- Passes the torque of an operating lever into a switch shaft: 115 N m at most, in both directions.
- Shaft: 34.9 mm across. From the hub's inner end, taken as zero, the shaft runs on for 48 mm.
- A 10 mm cross pin goes through hub and shaft at 33 mm.
- The lever is a 10 mm S235 plate that lies from 8 to 18 mm and is welded round the hub. Its eye is cut to suit the hub, up to 56 mm.
- Beyond 80 mm from the axis, the lever bends outward.
- The pin is driven in after the lever is on, so its hole must stay clear of the weld.
- Indoor use, a few operations a month.
- Quantity: 300 a year.

Since the lever is welded on, the hub is S235, turned from thick tube, which saves drilling out a 35 mm core. Welding shrinks the bore, so the bore is brought to 35 mm, and the pin hole drilled, afterwards.

The outside is 52 mm. That leaves an 8.5 mm wall, enough body for the weld beside the bore. The pin carries 115 N m across 35 mm, so 3.3 kN at each wall, or 39 MPa of bearing stress.

The hub is 45 mm long. The pin hole starts 10 mm beyond the lever's face, clear of the weld bead, and 7 mm of wall remains past the hole. The end stops 3 mm short of the shaft's end, so the bore is fully carried. Both ends are chamfered 0.5 mm.

The model, in OpenSCAD:

```openscad
// Lever hub.

$fn = 96;

shaft_d = 35;
hub_d = 52;
hub_length = 45;
hub_pin_d = 10;
hub_pin_at = 33;
hub_edge = 0.5;
eps = 0.01;

// Ring standing on z = 0, with all four rims chamfered by edge
module tube(outside, bore, length, edge) {
    ro = outside / 2;
    ri = bore / 2;
    rotate_extrude()
        polygon([
            [ri + edge, 0],
            [ro - edge, 0],
            [ro, edge],
            [ro, length - edge],
            [ro - edge, length],
            [ri + edge, length],
            [ri, length - edge],
            [ri, edge]
        ]);
}

difference() {
    tube(hub_d, shaft_d, hub_length, hub_edge);

    // Cross pin, through both walls along y
    translate([0, 0, hub_pin_at])
        rotate([90, 0, 0])
            cylinder(d = hub_pin_d, h = hub_d + 2 * eps, center = true);
}
```
